The robot's brush head hangs on two pins and may only swing up. This lug, one per pin, joins the head's beam to the pin and limits the swing.

Datum: the pin's axis, x forward.
- Pin Ø10 in a flanged plain bush, 12 outside, 10 long overall, flange 18 × 1.
- The fixed lug's cheek lies beside this one, with the bush's flange toward it. A 2 mm washer and then a ring cotter follow on the pin; the cotter's centre is 15.5 from the cheek.
- The fixed lug has an upright stop face 13.8 behind the pin, 12 wide from the cheek.
- The head's mounting face is 33.5 ahead, 40 high, with slots for M5 nuts 10 above and below the pin's height.

The swing must end at 0° and at 14.5° up. A snag puts 840 N on one pin; the 11.7 kg head, centred 75 ahead, may rest on the lower stops. Outdoors, wet. 800 a year.

A T section suits the job: a foot against the head's mounting face and a web out to the pin. I saw 40 mm slices from a 6061-T6 T bar, mill the web's outline and ream the eye in one set-up, then anodise.

The web is 10 mm thick. With the bush's flange and 0.3 mm of play it ends 11.3 mm from the cheek, which leaves room for washer and cotter, and it lies wholly in front of the 12 mm stop face. At the eye 28 mm of height remains, so 840 N gives about 3 MPa.

The same web forms both stops. Its heel, rounded to 3 mm and 17 mm below the pin, touches the stop face at 0°. The nose, 17 mm above the pin and set further forward, meets it at 14.5°. No extra pieces are needed, and nobody can adjust the limits wrongly.

The foot is 46 × 5 mm with four M5 holes, 30 mm apart across and 20 mm in height, to match the beam's slots.

CAD program (FreeCAD, mm):

```python
"""Head lug."""

import FreeCAD as App
import Part
from FreeCAD import Vector

PLATE = 2.66
THIN = 1.52
CLEAR = {3: 3.4, 4: 4.5, 5: 5.5, 6: 6.6, 8: 9, 10: 11}
BAY_X = 306
WEB_X = BAY_X + PLATE
PIN_X = 345
PIN_BUSH = 12
LUG_STOP = (22.5, 12)
TEE_W, TEE_BASE, TEE_WEB, TEE_BOLTS, NOSE = 46, 5, 10, 30, (-6.8, 17, 3)
HEEL = (WEB_X + LUG_STOP[0] + NOSE[2] - PIN_X, -NOSE[1], NOSE[2])  # the lower stop: it meets the fixed lug's stop face at 0 degrees
RAIL_X = 390
RAIL_W = 20
RAIL_H = 40
RAIL_PITCH = 20
RAIL_BACK = RAIL_X - RAIL_W / 2
HOOD_BACK = RAIL_BACK - THIN
X, Y, Z = Vector(1, 0, 0), Vector(0, 1, 0), Vector(0, 0, 1)
SIDES = (-1, 1)  # right, left


def tee_section():
    """The tee, upright and taller than the lug, with its corners rounded."""
    foot, w, t, tip = HOOD_BACK - PIN_X, TEE_W / 2, TEE_WEB / 2, HEEL[0] - HEEL[2] - 1
    corners = [(foot, -w), (foot, w), (foot - TEE_BASE, w), (foot - TEE_BASE, t), (tip, t), (tip, -t), (foot - TEE_BASE, -t), (foot - TEE_BASE, -w)]
    points = [Vector(x, y, -RAIL_H) for x, y in corners]
    tee = Part.Face(Part.makePolygon(points + points[:1])).extrude(Z * (2 * RAIL_H))
    uprights = [e for e in tee.Edges if abs(e.CenterOfMass.z) < 1e-6]
    outer = [e for e in uprights if abs(abs(e.CenterOfMass.y) - w) < 1e-6]
    tee = tee.makeFillet(0.5, outer)
    inner = [
        e for e in tee.Edges
        if abs(e.CenterOfMass.z) < 1e-6
        and abs(e.CenterOfMass.x - (foot - TEE_BASE)) < 1e-6
        and abs(abs(e.CenterOfMass.y) - t) < 1e-6
    ]
    return tee.makeFillet(2, inner)


def tee_profile():
    """The side view, extruded across the tee, with a round nose and heel."""
    x, h, r = HOOD_BACK - PIN_X + 10, RAIL_H / 2, NOSE[2]
    nose = Vector(NOSE[0], -TEE_W, NOSE[1])
    heel = Vector(HEEL[0], -TEE_W, HEEL[1])
    front = Y.cross(heel - nose).normalize()
    top, bottom = Vector(x, -TEE_W, h), Vector(x, -TEE_W, -h)
    a, b = nose + Z * r, nose + front * r
    c, d = heel + front * r, heel - Z * r
    edges = [
        Part.LineSegment(top, a),
        Part.Arc(a, nose + (Z + front).normalize() * r, b),
        Part.LineSegment(b, c),
        Part.Arc(c, heel + (front - Z).normalize() * r, d),
        Part.LineSegment(d, bottom),
        Part.LineSegment(bottom, top),
    ]
    return Part.Face(Part.Wire([e.toShape() for e in edges])).extrude(Y * (2 * TEE_W))


lug = tee_section().common(tee_profile())
pin = Part.makeCylinder(PIN_BUSH / 2, TEE_WEB, Vector(0, -TEE_WEB / 2, 0), Y)
bolts = [
    Part.makeCylinder(CLEAR[5] / 2, TEE_BASE, Vector(HOOD_BACK - PIN_X - TEE_BASE, s * TEE_BOLTS / 2, e * RAIL_PITCH / 2), X)
    for s in SIDES for e in SIDES
]

result = lug.cut([pin] + bolts)
Part.show(result)
```
